This door closes one half of the lower back of a floor-standing test machine, with mains electrics behind it. Take the middle of the back at floor level as origin, with x towards the hinges.

A side panel ends the opening at x = 460; the other door ends at x = -2. The wall above starts at z = 857, and the frame's lower edge is at z = 137. The frame's rear face lies 30 mm in from the outer skin, and the door closes on it.

Two bought hinges lie on the outside, centred at z = 246 and 746, pins at x = 459. Each leaf takes two M5 screws, 35 apart and 16 from the pin. A quarter-turn lock with a 19 mm threaded body sits at x = 45, z = 785. The door's earth wire ends in an M4 ring terminal, which needs a stud on the inner face at x = 400, z = 230.

The door swings 173° and carries only itself. Indoor use, bare hands on its edges. We need 60 a year.

The door has to fill its opening, stay flat and give thin sheet enough thread for hinge screws.

It is a pan of 1 mm DC01, laser cut and folded, which needs no tooling at 60 a year. Four 30 mm flanges stiffen it; the side and bottom ones meet the frame just as the skin comes flush with the wall above.

The face is 456 x 706. It runs from x = 2 to 458 and from z = 147 to 853, which leaves 2 mm at the hinge side, 4 to the other door and 4 at the top.

An M5 thread in 1 mm sheet would have little more than one turn. The four hinge holes are therefore 6.4 mm, for clinch nuts pressed in from behind. The lock's hole is 19.3.

The flat blank is brushed on both sides before folding, which breaks the cut edges by 0.3 for the hands that open it. Powder coating follows.

A loose mains wire could make the door live, and hinges on painted sheet are no sure path to earth. An M4 earth stud with a 13 mm contact flange is therefore welded to the inner face before coating, and its thread and flange are masked. The stud is bought and the model leaves it out, so the door must not go to the coater without it.

The model, in build123d:

```python
"""Right door, as seen from the machine's front.

The origin is the middle of its outer face, at x = 230, z = 500 in the brief; here x runs toward the hinges, y up and z into the cabinet.
"""

from build123d import *

WIDTH = 980
CLEARANCE = 137
SILL = 855
THIN = 1.0
PAN = 30
EDGE_BREAK = 0.3  # on the cut edges that a hand meets; the flat blank is brushed to it on both sides
HALF = WIDTH / 2
PANEL_H, PANEL_Z = SILL - CLEARANCE, (SILL + CLEARANCE) / 2
DOOR_W, DOOR_H, DOOR_GAP, DOOR_RISE = 456, PANEL_H - 12, 2, 4
DOOR_X, DOOR_PIN_X = DOOR_GAP + DOOR_W / 2, HALF - PAN - DOOR_GAP / 2
DOOR_HINGE_Z = (-250, 250)
DOOR_HINGE_HOLE = 16
LOCK_X = 45
LOCK_Z = 785
LOCK_D = 19
HINGE_PITCH = 35
CLINCH = {3: (4.2, 6.3), 4: (5.4, 7.9), 5: (6.4, 8.7)}  # hole, body
UP = (0, 0, 1)
DOWN = (0, 0, -1)
RIGHT = (1, 0, 0)
BACK = (0, 1, 0)
HANGING = (Align.CENTER, Align.CENTER, Align.MAX)


def seats(points, way, within=Location()):
    """Places whose z axis points out of a face, as a screw's head does."""
    return [within * Plane(point, z_dir=way).location for point in points]


def inset(corners, by):
    """The line that runs to the left of the corners at that distance."""
    points = [Vector(c) for c in corners]
    normals = [Vector(UP).cross(b - a).normalized() for a, b in zip(points, points[1:])]
    pairs = zip([normals[0], *normals], [*normals, normals[-1]])
    moved = [p + (m + n) * (by / (1 + m.dot(n))) for p, (m, n) in zip(points, pairs)]
    return [(p.X, p.Y) for p in moved]


def outline(corners, radii=0):
    """A closed sketch through the corners, each rounded by its radius."""
    with BuildSketch() as sketch:
        with BuildLine():
            FilletPolyline(*corners, radius=radii, close=True)
        make_face()
    return sketch.sketch


def folded(corners, t, radii=None):
    """The section of a sheet that lies to the left of the corners; radii are inside, one thickness if left out."""
    radii = radii or [t] * (len(corners) - 2)
    turns = [(Vector(b) - Vector(a)).cross(Vector(c) - Vector(b)).Z > 0 for a, b, c in zip(corners, corners[1:], corners[2:])]
    near = [r + t * left for r, left in zip(radii, turns)]
    far = [r + t * (not left) for r, left in zip(radii, turns)]
    return outline([*corners, *inset(corners, t)[::-1]], [0, *near, 0, 0, *far[::-1], 0])


def sweep_x(sketch, x0, x1, mode=Mode.ADD):
    """Extrudes a (y, z) sketch along x."""
    extrude(Plane.YZ.offset(x0) * sketch, amount=x1 - x0, dir=RIGHT, mode=mode)


def sweep_y(sketch, y0, y1, mode=Mode.ADD):
    """Extrudes an (x, z) sketch along y."""
    extrude(Plane.XZ.offset(-y0) * sketch, amount=y1 - y0, dir=BACK, mode=mode)


def both(size):
    return (-size / 2, size / 2)


def holes(points, way, d, depth):
    """Holes into the face that looks that way."""
    with Locations(*seats(points, way)):
        Cylinder(d / 2, depth, align=HANGING, mode=Mode.SUBTRACT)


def break_edges(faces, t, size):
    """Chamfers both edges of those faces that are cut through a sheet; size 0 leaves them as the laser does."""
    def across(edge):
        return abs(edge.length - t) < 0.001

    if size:
        chamfer([edge for face in faces if any(map(across, face.edges())) for edge in face.edges() if not across(edge)], size)


def sheet_metal(sweep, section, span, t, edge):
    """A sheet of that section, swept over the span, with its edges broken."""
    with BuildPart(mode=Mode.PRIVATE) as part:
        sweep(section, *span)
        break_edges(part.faces(), t, edge)
    add(part.part)


def pan(width, height, depth, t, sides=0, ends=(0, 0), edge=0):
    """A sheet on z = 0 with four flanges; sides and ends are the returns that fold in from them."""
    def section(span, first, last):
        corners = [(-span / 2, depth), (-span / 2, 0), (span / 2, 0), (span / 2, depth)]
        return folded([(first - span / 2, depth)] * bool(first) + corners + [(span / 2 - last, depth)] * bool(last), t)

    sheet_metal(sweep_y, section(width, sides, sides), both(height - 4 * t), t, edge)
    sheet_metal(sweep_x, section(height, *ends), both(width - 4 * t), t, edge)


DOOR_HINGE_ROWS = [z + k for z in DOOR_HINGE_Z for k in both(HINGE_PITCH)]
edge = EDGE_BREAK
side = 1
edge = edge

with BuildPart() as part:
    pan(DOOR_W, DOOR_H, PAN, THIN, edge=edge)
    holes([(side * (DOOR_PIN_X - DOOR_HINGE_HOLE - DOOR_X), y - DOOR_RISE, 0) for y in DOOR_HINGE_ROWS], DOWN, CLINCH[5][0], THIN)
    holes([(side * (LOCK_X - DOOR_X), LOCK_Z - PANEL_Z - DOOR_RISE, 0)], DOWN, LOCK_D + 0.3, THIN)

result = part.part
```
